Inside a flooded thruster motor, something has to hold the stator and the rotor's bearings on one axis. Please design it.

All lengths run aft from the front face of the plastic motor base. The base has an 11 mm reamed hole from 0 to 15 mm, with a recess at the front 13.6 mm across and 1.5 deep. The stator, also 11 mm in the bore, sits from 15 to 29. Two acetal sleeves are pressed in, one from each end: 7.06 mm outside, 8 long, with flanges 10.5 across. Their flanges must seat at 0 and at 35.

Propeller thrust is 40 N either way and arrives through the sleeves' flanges. Motor torque peaks at 0.6 N m. Sea water fills the motor. We need 240 a year.

Concentricity is the task, so the outside and the bore are cut in one chucking, from 6061 bar. A plastic tube of this size would bend more under the magnets' sideways pull.

The outside is 10.96 mm, which leaves 0.04 for adhesive in base and stator. The bore is 7 mm, so the sleeves press in by 0.06. It has 0.3 mm lead-ins at both ends.

A flange of 13 x 1.5 mm seats in the base's recess and sets the axial position. The shank is 33.5 mm long, which makes 35 overall. Thrust directed aft presses the flange home. Thrust directed forward is held by the bond in the base: 40 N on 466 mm² is 0.09 MPa. Peak torque adds 0.23 MPa.

The tube is anodised against sea water, with its fits masked. The acetal sleeves keep the rotor's shaft off the aluminium.

The model, in build123d:

```python
"""Bearing tube. Its outside centres the stator, and its bore the rotor's sleeves. Its flange bears on Z = 0, the floor of the base's recess, 1.5 aft of the base's front face. Z points forward."""

from build123d import *

UP = (0, 0, 1)
DOWN = (0, 0, -1)
AFT = (1, 0, 0)
STARBOARD = (0, 1, 0)
ON_BASE = (Align.CENTER, Align.CENTER, Align.MIN)
BREAK = 0.5
BUSH_LEAD_IN = 0.3
BASE_FORE = -31
TUBE_END = 4
TUBE_D = 11
SLEEVE_D = 7
TUBE_PLAY = 0.04
TUBE_FLANGE_D = 13
TUBE_FLANGE_T = 1.5


def at(x=0, y=0, z=0, up=UP, along=None):
    """A place whose Z points up and whose X points along."""
    return Plane(origin=(x, y, z), x_dir=along or (STARBOARD if abs(up[0]) > 0.9 else AFT), z_dir=up).location


def peg(place, d, length, mode=Mode.ADD):
    """A cylinder that stands on the place."""
    with Locations(place):
        Cylinder(d / 2, length, align=ON_BASE, mode=mode)


def bore(place, d, depth):
    """A hole that goes down from the place."""
    peg(place * Pos(0, 0, -depth), d, depth, Mode.SUBTRACT)


def tube_length():
    return TUBE_END - BASE_FORE - TUBE_FLANGE_T


with BuildPart() as tube:
    peg(at(up=DOWN), TUBE_D - TUBE_PLAY, tube_length())
    chamfer(tube.edges().group_by(Axis.Z)[0], BREAK)
    peg(at(), TUBE_FLANGE_D, TUBE_FLANGE_T)
    bore(at(z=TUBE_FLANGE_T), SLEEVE_D, TUBE_END - BASE_FORE)
    chamfer([edge for edge in tube.edges().filter_by(GeomType.CIRCLE) if abs(edge.radius - SLEEVE_D / 2) < 0.01], BUSH_LEAD_IN)

result = tube.part
```
